- Joins two halves of a hand-turned shaft under a bed, so that the shaft can be pushed short, clipped in and left to spring out.
- Datum: the middle of the joint. Two steel tubes, 14 mm outside, end 30 mm either side of it. A coil spring, 13.5 mm outside, lies between them.
- Each tube has a 4 mm cross hole 75 mm from the datum, for a spring pin 4 x 18 mm.
- One tube stays fixed to this part. The other must slide 24 mm inward and 5 mm outward from its fitted place, and never come out.
- Torque: about 3 N·m when cranking, and 16.5 N·m if forced against a stop.
- Hand speed, dry, indoors.
- One per bed, 2,000 a year.

The joint must pass torque at any length, and a pin in a slot does that with plain tube. I saw 200 mm of 18 x 1.8 mm mild steel tube. Its 14.4 mm bore slides over the shaft's tubes and also houses the spring. Each tube reaches 70 mm in, which keeps the joint straight.

On one side a 4.2 mm cross hole takes the fixed pin. On the other a slot 4.4 mm wide runs through both walls, with its end centres 51.2 and 80 mm from the middle. That gives the sliding pin its 24 mm in and 5 mm out. The slot is closed at both ends, with nearly 18 mm of tube beyond it, so the shaft can't fall apart.

At 16.5 N·m each wall takes about 1,020 N from the pin, or 141 MPa on 4 x 1.8 mm, below the steel's 235.

The model, in CadQuery:

```python
"""Drive sleeve."""

import cadquery as cq

CROSS_HOLE = 4.2
DRIVE_PIN = (4, 18)
DRIVE_SLEEVE = (18, 1.8)
SLEEVE_LENGTH = 200
SLEEVE_PIN = 75
PIN_SLOT = 4.4
SHAFT_SHORTENS, SHAFT_LENGTHENS = 24, 5


def cross_bore(x, d, length=100):
    """A hole along y."""
    return cq.Workplane("XZ").center(x, 0).circle(d / 2).extrude(length / 2, both=True)


def cross_slot(span, width):
    """A slot along x between two centres, cut through along y."""
    return (
        cq.Workplane("XZ")
        .center(sum(span) / 2, 0)
        .slot2D(span[1] - span[0] + width, width)
        .extrude(50, both=True)
    )


SLEEVE_SLOT = (SLEEVE_PIN - SHAFT_SHORTENS + (PIN_SLOT - DRIVE_PIN[0]) / 2, SLEEVE_PIN + SHAFT_LENGTHENS)

# Pinned to the head's tube; the foot's tube and its pin slide in it against a spring, so the shaft clips in by hand and follows the frame
sleeve = (
    cq.Workplane("YZ")
    .workplane(offset=-SLEEVE_LENGTH / 2)
    .circle(DRIVE_SLEEVE[0] / 2)
    .circle(DRIVE_SLEEVE[0] / 2 - DRIVE_SLEEVE[1])
    .extrude(SLEEVE_LENGTH)
    .cut(cross_bore(-SLEEVE_PIN, CROSS_HOLE))
    .cut(cross_slot(SLEEVE_SLOT, PIN_SLOT))
)

result = sleeve
```
